The left foot of a wearable leg frame hangs from one hinge outside the ankle. This piece joins that hinge to the foot's upright. Datum: the floor under the hinge's middle.

- Hinge: 110 mm up and horizontal. The foot toes out 20 degrees from the hinge's plane. An 8 mm screw turns in two flanged bushes, 10 mm outside and 7 mm long under 1 mm flanges.
- The fork is 17.4 mm wide inside. Its stop faces rise at 55 degrees from the horizontal, front and rear, with 36 mm of radius free below them. The foot must stop at 40 degrees up and 40 down.
- Upright: a rubber block lies on it, with its outer face 7 mm inboard of the datum. Two M5 screws come through at 38 mm height, 13 mm ahead and behind.
- One foot may carry the loaded frame: 180 N.
- 12 a year, for indoor use.

The two interfaces stand 20 degrees apart, which is awkward to machine and easy to print. The link is solid PETG, printed on its side. The bush seats then lean 20 degrees from upright, so they are reamed afterwards.

The tongue is 15 mm wide. With two 1 mm flanges it fills 17 of the fork's 17.4 mm. At 180 N the bushes carry 180 / (8 × 14) = 1.6 MPa, which is light.

Two ears on the eye reach out to 25 mm, well inside the free 36 mm. With the foot level, their faces stand at 15 degrees above the horizontal, front and rear. They meet the fork's 55 degree faces after 40 degrees of swing either way.

Below, a pad 16 mm thick and 46 mm long lies flat on the rubber. Hexagon pockets from outside hold the M5 nuts and leave 8 mm of plastic under them.

CAD program (FreeCAD, mm):

```python
"""Ankle link L."""

import math
import FreeCAD as App
import Part
from FreeCAD import Vector

X, Z = Vector(1, 0, 0), Vector(0, 0, 1)


def polar(radius, angle):
    return Vector(0, radius * math.cos(math.radians(angle)), radius * math.sin(math.radians(angle)))


def around(radius, count, first=0):
    return [polar(radius, first + 360 * k / count) for k in range(count)]


ANKLE_HEIGHT = 110
TOE_OUT = 20
PLAY = 0.3
CLEARANCE = 5.5
PIVOT_D = 8
KNUCKLE = 15
EAR_REACH, EAR_LAND = 25, 8  # an ear on an eye meets a flank in its fork, and ends the range: its radius, and the degrees that its tip spans
TONGUE_WIDTH, ANKLE_LIMITS, ANKLE_FLANKS = 15, (-40, 40), (55, 125)
SOLE = 3
UPRIGHT_X = -16
UPRIGHT_TOP = 58
ANKLE_BLOCK = 6
SCREW_LENGTH, SCREW_GRIP = 25, 17
SCREW_SPOTS = [Vector(UPRIGHT_X, y, 38) for y in (-13, 13)]


def outline(corners):
    """A face from its corners."""
    return Part.Face(Part.makePolygon(corners + corners[:1]))


def hexagon(across, at):
    return outline([at + corner for corner in around(across / math.sqrt(3), 6)])


def hull(x, *circles):
    """The face at x that a taut string round circles (y, z, radius) encloses; they are given anticlockwise."""
    runs = []
    for (u0, v0, r0), (u1, v1, r1) in zip(circles, circles[1:] + circles[:1]):
        angle = math.degrees(math.atan2(v1 - v0, u1 - u0) - math.acos((r0 - r1) / math.hypot(u1 - u0, v1 - v0)))
        runs.append((Vector(x, u0, v0) + polar(r0, angle), Vector(x, u1, v1) + polar(r1, angle), angle))
    edges = []
    for (u, v, radius), before, after in zip(circles, runs[-1:] + runs[:-1], runs):
        middle = before[2] + (after[2] - before[2]) % 360 / 2
        edges.append(Part.Arc(before[1], Vector(x, u, v) + polar(radius, middle), after[0]).toShape())
        edges.append(Part.LineSegment(after[0], after[1]).toShape())
    return Part.Face(Part.Wire(edges))


def ear(x, angle, way):
    """A stop on an eye. Its face lies on the radius at that angle, and its back falls away anticlockwise (way 1) or clockwise (-1)."""
    foot = EAR_LAND + math.degrees(math.acos((KNUCKLE - 1) / EAR_REACH))
    corners = [Vector(), polar(EAR_REACH, angle), polar(EAR_REACH, angle + way * EAR_LAND), polar(KNUCKLE - 1, angle + way * foot)]
    return outline([Vector(x, 0, 0) + corner for corner in corners[::way]])


NUT = 8  # across flats
FOOT = App.Placement(Vector(0, 0, -ANKLE_HEIGHT), App.Rotation(Z, TOE_OUT))
ANKLE_LINK_X = UPRIGHT_X + SOLE + ANKLE_BLOCK
ANKLE_LINK_FOOT = ((-15, 28, 8), (15, 28, 8), (15, 50, 8), (0, 62, 10), (-15, 50, 8))
ANKLE_TONGUE = ((0, 0, KNUCKLE), (0, -50, 11))


def make_ankle_link_l():
    """Drawn in the foot's frame."""
    half, ankle, (down, up) = TONGUE_WIDTH / 2, FOOT.inverse().toMatrix(), ANKLE_LIMITS

    link = hull(ANKLE_LINK_X, *ANKLE_LINK_FOOT).extrude(X * (9 - ANKLE_LINK_X))
    link = link.makeChamfer(1.5, [e for e in link.Edges if e.CenterOfMass.x > 8.99])

    faces = [hull(-half, *ANKLE_TONGUE), ear(-half, ANKLE_FLANKS[0] + down, -1), ear(-half, ANKLE_FLANKS[1] + up, 1)]
    tongue, *ears = [face.extrude(X * TONGUE_WIDTH) for face in faces]
    tongue = tongue.fuse(ears[0]).fuse(ears[1]).removeSplitter()
    part = link.fuse(tongue.transformed(ankle)).removeSplitter()

    part = part.cut(Part.makeBox(ANKLE_LINK_X + 30, 60, UPRIGHT_TOP + 4, Vector(-30, -30, 0)))

    # The seat in the tongue for the pivot's bushes
    seat = Part.makeCylinder((PIVOT_D + 2) / 2, TONGUE_WIDTH + 2, Vector(-half - 1, 0, 0), X)
    part = part.cut(seat.transformed(ankle))

    # Clearance holes for the screws, with hexagon pockets for their nuts
    for spot in SCREW_SPOTS:
        part = part.cut(Part.makeCylinder(CLEARANCE / 2, SCREW_LENGTH + 1, spot, X))
        part = part.cut(hexagon(NUT + PLAY, spot + X * SCREW_GRIP).extrude(X * 12))
    return part.removeSplitter()


result = make_ankle_link_l()
Part.show(result)
```
